Each side of a welded machine base is closed at the top by a long member. It stiffens the deck's edge and helps to carry a granite bed with its axes.

Datum: machine centre (x, y) and workshop floor (z), in mm; the other side is the same, turned by 180°.

- It spans between end walls whose inner faces are at y ±700.
- The deck, 30 thick, ends at x 860 with its top at z 710. The member's top must be flush with it, because steel pads for the bed lie across both.
- The base's side face is at x 960. Upright divider plates reach up to z 610 beneath the member.
- Bed and axes weigh about 860 kg on four pads, so about 2.1 kN each, at y ±472.
- A 2 mm sheet that stops stray light is screwed on top with M5 at x 929, y -630, 0 and 630. Nobody can reach under these screws.
- Two per machine, 400 a year.

The space between deck, side face and dividers is 100 mm square, so I take a standard square tube, 100 x 100 x 10 mm in S235, sawn to 1400 mm. It butts on both end walls and is welded to them and to the deck. Relief and paint come with the whole base.

A closed section resists twisting, which matters because the pads load it beside its middle. Bending is no problem. If the tube took the pads' whole load, 2100 N acts 228 mm from each end, and with a section modulus of about 90 000 mm³ the stress is 2100 x 228 / 90 000 = 5.3 MPa.

The three M5 holes are tapped through the upper wall. At 10 mm it gives two diameters of thread, so no nut is needed inside the closed tube. They lie 31 mm in from the outer side, on the flat between the rounded corners. Apart from these holes the tube needs no machining.

The part in OpenSCAD (millimetres):

```openscad
// Upper tube, drawn about its own middle, which lies at x 910, y 0, z 660 in the machine.

$fn = 96;

eps = 0.01;

function row(count, step, centre = 0) =
    [for (k = [0 : count - 1]) centre + step * (k - (count - 1) / 2)];

BASE_X = 960;
BASE_Y = 725;
PLATE = 25;
SIDE_TUBE = 100;
SIDE_WALL = 10;
TUBE_X = BASE_X - SIDE_TUBE / 2;
INNER_Y = BASE_Y - PLATE;
TUBE_BAFFLE_HOLES = [for (y = row(3, 630)) [929, y, 0]];

module rounded_rectangle(w, h, r) {
    offset(r = r)
        square([w - 2 * r, h - 2 * r], center = true);
}

module box_tube(w, h, wall, length) {
    linear_extrude(height = length, center = true)
        difference() {
            rounded_rectangle(w, h, 1.5 * wall);
            rounded_rectangle(w - 2 * wall, h - 2 * wall, 0.5 * wall);
        }
}

module side_tube() {
    rotate([90, 0, 0])
        box_tube(SIDE_TUBE, SIDE_TUBE, SIDE_WALL, 2 * INNER_Y);
}

// Holes that go down from their places
module holes(places, d, depth) {
    for (p = places)
        translate(p - [0, 0, depth + eps])
            cylinder(d = d, h = depth + 2 * eps);
}

difference() {
    side_tube();
    translate([-TUBE_X, 0, SIDE_TUBE / 2])
        holes(TUBE_BAFFLE_HOLES, 5, SIDE_WALL);
}
```
